This is one side of a robot's shoulder skin; a mirrored piece closes the other side. Take sizes from the lift axis and the arm's middle plane. It fixes to a metal cheek 44 mm out from that plane, with M3 threads 20 mm above and below the axis and 22 mm toward the body. The upper arm, 68 mm deep and reaching 44 mm toward the body, lifts outward from hanging to level, with a crowned shutter turning above it: its radius is 61 mm in the middle plane and 56 mm at its edges, 33 mm out. Beneath the shoulder no closing gap under 25 mm may be left beside the arm. On top, a separate strip 69 mm wide fills the arm's way up to 46.5 mm toward the body. Underneath, a separate guard fixed to the shoulder's metal closes the way to the mechanism and keeps the 25 mm gap. A fixed ring faces the shoulder 73 mm toward the body, and the whole shoulder turns against it. A 66 mm disc hides the screws: it seats 52.5 mm out, and its three hooks latch behind a 2.5 mm lip round a 56 mm hole. Its 3 mm peg, 25.6 mm above the axis and 14.8 mm away from the body, reaches 2.2 mm into a notch in that lip, so that the disc seats only where the hooks latch. Make 200 a year.

The arm's way through the skin decides the shape. Each cover leaves 35 mm free from the middle plane, so the pair forms a 70 mm slot for the 68 mm arm. On top the slot ends 47 mm toward the body, where the strip closes it. Underneath, an end at 47 would leave only 3 mm beside the hanging arm, so there the slot runs right out toward the body.

The head is round about the lift axis. Its oval has a 64 mm radius in the middle plane, but the cover starts only at the slot, 35 mm out, where the radius is 58 mm, against 56 mm at the shutter's edge. The other end stops at 71.4 mm, a running gap of 1.6 mm to the ring.

The screws sit in a well whose floor rests on the cheek, under the disc. Pockets behind the lip take the hooks. The mould's core forms them through the well's wall, so that wall leans by 3 degrees to give the steel a clean shut-off. I mould it in ABS with 2.5 mm walls.

The model, in build123d:

```python
"""Shoulder cover. From the lift axis in the arm's middle plane, x runs toward the body, y up, and z along the axis out to the disc."""

from collections import namedtuple
from functools import cache
from math import cos, pi, radians, sin, tan
from build123d import *

X, Y, Z = Vector(1, 0, 0), Vector(0, 1, 0), Vector(0, 0, 1)
BOTH = (1, -1)
CUT = Mode.SUBTRACT
COVER, SPLIT = 2.5, 0.15  # wall; half the seam between two halves
DRAFT, LIMB_DRAFT = 0.7, 1.5  # of the moulded covers
SHUT_OFF, RUN_OUT = 3, 10  # draft where the cavity shuts on the core; how far the core runs on out of an open end
SHOULDER_ROWS = ((0, 58, 64, 3), (24, 58, 64, 2.85), (48, 59, 63, 2.4), (71.5, 61, 61, 2))  # along, half depth, half height, fullness
SLOT_W = 70
SLOT_END = 47
DISC_D = 66
DISC_HOLE = 56
DISC_LAND = 2.5
SHOULDER_DISC = 52.5
SLEEVE_R = 16
BLOCK_W = 72
CHEEK_T = 8
CLEARANCE = {2.5: 2.9, 3: 3.4, 4: 4.5, 5: 5.5, 6: 6.6, 8: 9}
Holes = namedtuple("Holes", "kind d depth way points through sunk cone", defaults=(True, 0, 0))


def polar(r, angle):
    return r * cos(radians(angle)), r * sin(radians(angle))


def clear(m, depth, way, points, sunk=0, cone=False):
    """Holes that screws of size m pass, seen from their heads; way points out of the face."""
    return Holes("drill", CLEARANCE[m], depth, way, points, True, sunk, 2.24 * m * cone)


def spot(at, way=Z, x=None):
    return Location(Plane(origin=at, x_dir=x, z_dir=way))


def rods(d, length, starts=((0, 0, 0),), way=Z, mode=Mode.ADD):
    with Locations(*[spot(p, way) for p in starts]):
        Cylinder(d / 2, length, align=(Align.CENTER, Align.CENTER, Align.MIN), mode=mode)


def pegs(d, length, starts=((0, 0, 0),), mode=Mode.ADD, draft=DRAFT):
    """Upright cones that start at diameter d and widen as they rise; with a negative draft they narrow."""
    with Locations(*starts):
        Cone(d / 2, d / 2 + length * tan(radians(draft)), length, align=(Align.CENTER, Align.CENTER, Align.MIN), mode=mode)


def polygon(points):
    with BuildSketch() as sketch:
        with BuildLine():
            Polyline(*points, close=True)
        make_face()
    return sketch.sketch


def quarter(x, floor, high, half, full, side, draft=LIMB_DRAFT):
    """A quarter of a full oval across X, from under the parting to its crest on z, leaning in for the mould."""
    turns, lean = [pi / 2 * k / 200 for k in range(201)], tan(radians(draft))
    heights = [floor + (high - floor) * sin(t) ** (2 / full) for t in turns]
    fine = [Vector(x, side * (half - lean * z) * max(cos(t), 0) ** (2 / full) * (z < high), z) for z, t in zip(heights, turns)]
    run = [0]
    for a, b in zip(fine, fine[1:]):
        run.append(run[-1] + (b - a).length)
    points = [fine[0]]
    for k in range(1, 7):
        i = max(i for i, s in enumerate(run) if s <= run[-1] * k / 7)
        points.append(fine[i] + (fine[i + 1] - fine[i]) * ((run[-1] * k / 7 - run[i]) / (run[i + 1] - run[i])))
    return Edge.make_spline([*points, (x, 0, high)], [(Z - Y * side * lean) * (run[-1] / 7), Y * (-side * run[-1] / 7)], parameters=list(range(8)), scale=False)


def oval(row, wall, sides):
    x, high, half, full, floor = row[0], row[1] - wall, row[2] - wall, row[3], -1.5 if wall else -1
    arcs = [quarter(x, floor, high, half, full, s, *row[4:]) for s in sides]
    path = [arc @ 0 for arc in arcs] + [(x, 0, floor), (x, 0, high)] * (len(sides) == 1)
    return Face(Wire([*arcs, *(Edge.make_line(a, b) for a, b in zip(path, path[1:]))]))


@cache
def half_limb(rows, wall=0):
    """Half a limb along X whose head is round about the joint's axis Z; with wall, the room inside it."""
    rows = (*rows[:-1], (rows[-1][0] + bool(wall), *rows[-1][1:]))
    with BuildPart() as part:
        loft([oval(row, wall, BOTH) for row in rows])
        revolve(oval(rows[0], wall, (1,)), Axis.Z, 180)
    return part.part


def moulding(skin, hollow, parting=SPLIT):
    """A cover that is pulled along z: what the cavity leaves, less what the core takes."""
    add(skin)
    add(hollow, mode=CUT)
    split(bisect_by=Plane.XY.offset(parting))


def drafted_end(x, way=1):
    """Cuts off what lies beyond x, with a face that leans back."""
    split(bisect_by=Plane(origin=(x, 0, 0), z_dir=(-way * cos(radians(DRAFT)), 0, -sin(radians(DRAFT)))))


def gateway(x0, x1, high, r, draft=DRAFT):
    """The outline of a notch from the parting, with drafted sides and round shoulders."""
    splay = (high + 2) * tan(radians(draft))
    with BuildSketch() as sketch:
        add(polygon([(x0 - splay, -2), (x1 + splay, -2), (x1, high), (x0, high)]))
        fillet(sketch.vertices().group_by(Axis.Y)[-1], r)
    return Plane.XZ * sketch.sketch


def screw_holes(holes):
    rods(holes.d, holes.depth + 2, [(x, y, z + 1) for x, y, z in holes.points], -Z)


CHEEK_FACE = BLOCK_W / 2 + CHEEK_T
COVER_SCREWS = ((0, 20), (0, -20), (22, 0))  # under the disc
SHOULDER_COVER_HOLES = clear(3, COVER, Z, [(x, y, CHEEK_FACE + COVER) for x, y in COVER_SCREWS])
HOOKS, DISC_KEY = (60, 180, 300), polar(29.6, 120)  # of the disc


@cache
def shoulder_skin():
    with BuildPart() as part:
        add(half_limb(SHOULDER_ROWS))
        drafted_end(SHOULDER_ROWS[-1][0] - 0.1)
        pegs(DISC_D + 0.8, 20, [(0, 0, SHOULDER_DISC)], CUT)
        pegs(DISC_HOLE - 0.4, 20, [(0, 0, CHEEK_FACE + COVER)], CUT, SHUT_OFF)
    return part.part


@cache
def shoulder_hollow(up):
    """The strip closes the slot on the side up (1 or -1) of y; underneath, the slot runs out toward the body."""
    land = SHOULDER_DISC - DISC_LAND
    with BuildPart() as part:
        add(half_limb(SHOULDER_ROWS, COVER))
        extrude(part.faces().sort_by(Axis.X)[-1], amount=RUN_OUT, dir=X)
        pegs(DISC_D + 5, 20, [(0, 0, land)], CUT)
        pegs(DISC_HOLE + 4.5, 20, [(0, 0, CHEEK_FACE)], CUT)
        pegs(12, land - CHEEK_FACE + 1, [(*polar(DISC_HOLE / 2, a), CHEEK_FACE - 1) for a in HOOKS], draft=-2)
        pegs(5, SHOULDER_DISC - CHEEK_FACE + 1.5, [(*DISC_KEY, CHEEK_FACE - 1)], draft=-2)
        rods(24, COVER + 2, [(0, 0, CHEEK_FACE - 1)])
        screw_holes(SHOULDER_COVER_HOLES)
        for side, end in ((up, SLOT_END), (-up, 100)):
            extrude(gateway(-100, end, SLOT_W / 2, SLEEVE_R), amount=100, dir=side * Y)
    return part.part


@cache
def make_shoulder_cover():
    with BuildPart() as part:
        moulding(shoulder_skin(), shoulder_hollow(1))
    return part.part


result = make_shoulder_cover()
```
